Cover for the middle of the cart's long side, below the conveyor. One fitter must be able to take it off and lift it alone, 25 kg at most.

Heights are from the floor and the rest from the cart's middle plane and the bay's middle. The opening is 1,220 mm long. The lower edge hangs at 175 mm. The frame's outer face is at 747 mm, and on top it has a rail at 757 mm height that reaches in to 707 mm. The conveyor's nose starts at 765 mm, right above. The frame has M6 threads:

- five at 195 mm, 287 mm apart, for screws with flanged heads
- three up each end, at 250, 500 and 680 mm, 590 mm from the middle
- three on top of the rail, 735 mm out, 400 mm apart

It's a welded frame, so expect the threads to stray. 40 a year, painted.

One 3 mm DC01 sheet with a single fold does it. The front is 585 mm high, and its top turns in by 43 mm to lie on the rail. The ledge's upper face comes to 760 mm, which leaves 5 mm under the conveyor's nose. The fold also stiffens the long upper edge. The panel weighs about 18 kg.

It is 1,218 mm long, so 1 mm stays open at each end of the opening.

The holes are generous because the frame is welded and the sheet is folded. They are 7.5 mm for M6 at the ends and on the ledge. Along the bottom they are 9 mm, which the flanged heads there still cover.

Outline and front holes come off the laser together. At 40 a year, laser and brake need no tooling of their own.

The part in build123d (millimetres):

```python
"""Side panel. x = 0 is its outer face, 750 from the cart's middle plane, with x pointing out of the cart; y = 0 is the bay's middle, and z = 0 the lower edge, 175 above the floor."""

from build123d import *

WIDTH = 1500
SKIRT_Z = 175
SKIN = 3
SEAM = 1
BAY_Y, BAY_LENGTH, LEDGE_Z = -100, 1220, 760  # the conveyor's bay in the deck
SCREW_Z, SKIRT_HOLE, PANEL_HOLE = 195, 9, 7.5  # wide holes take up what folding and welding stray
BAY_SCREWS = [BAY_Y + 287 * k for k in range(-2, 3)]
EDGE_SCREWS, EDGE_STRIP = [250, 500, 680], (40, 12)  # down each edge of the side panels, into a flat bar
LEDGE_SCREW_X, LEDGE_SCREWS = 735, [-400, 0, 400]
TUBE = 40
X, Y, Z = Vector(1, 0, 0), Vector(0, 1, 0), Vector(0, 0, 1)
SIDES = (-1, 1)
DOWN = (Align.CENTER, Align.CENTER, Align.MAX)


def at(x, y, z, axis=Z, across=None):
    """A place whose own z lies along axis, and its own x along across."""
    return Location(Plane((x, y, z), across or (Y if abs(axis.X) > 0.9 else X), axis))


def drill(places, d, depth):
    """Holes that go depth into the piece against each place's own z."""
    with Locations(*places):
        Cylinder(d / 2, depth, align=DOWN, mode=Mode.SUBTRACT)


def folded(points, t, r, plane=Plane.XY):
    """The section of a folded sheet: points run along its outside, and every fold turns left."""
    path = [Vector(p) for p in points]
    ways = [(b - a).normalized() for a, b in zip(path, path[1:])]
    normals = [Z.cross(way) for way in ways]
    inner = [p + (m + n) * (t / (1 + m.dot(n))) for p, m, n in zip(path, normals[:1] + normals, normals + normals[-1:])]
    with BuildSketch(mode=Mode.PRIVATE) as sketch:
        with BuildLine():
            for side, radius in ((path, r + t), (inner, r)):
                here = side[0]
                for corner, before, after in zip(side[1:], ways, ways[1:]):
                    back = radius * before.cross(after).Z / (1 + before.dot(after))
                    Line(here, corner - before * back)
                    here = corner + after * back
                    TangentArc(corner - before * back, here, tangent=before)
                Line(here, side[-1])
            Line(path[0], inner[0])
            Line(path[-1], inner[-1])
        make_face()
    return plane * sketch.sketch


STRIP_YS = [BAY_Y + end * (BAY_LENGTH - EDGE_STRIP[0]) / 2 for end in SIDES]

high = LEDGE_Z - SKIRT_Z
with BuildPart() as part:
    extrude(folded([(0, 0), (0, high), (-TUBE - SKIN, high)], SKIN, SKIN, Plane.XZ), BAY_LENGTH / 2 - SEAM, both=True)
    drill([at(0, y - BAY_Y, SCREW_Z - SKIRT_Z, X) for y in BAY_SCREWS], SKIRT_HOLE, SKIN)
    drill([at(0, y - BAY_Y, z - SKIRT_Z, X) for y in STRIP_YS for z in EDGE_SCREWS], PANEL_HOLE, SKIN)
    drill([at(LEDGE_SCREW_X - WIDTH / 2, y, high) for y in LEDGE_SCREWS], PANEL_HOLE, SKIN)

result = part.part
```
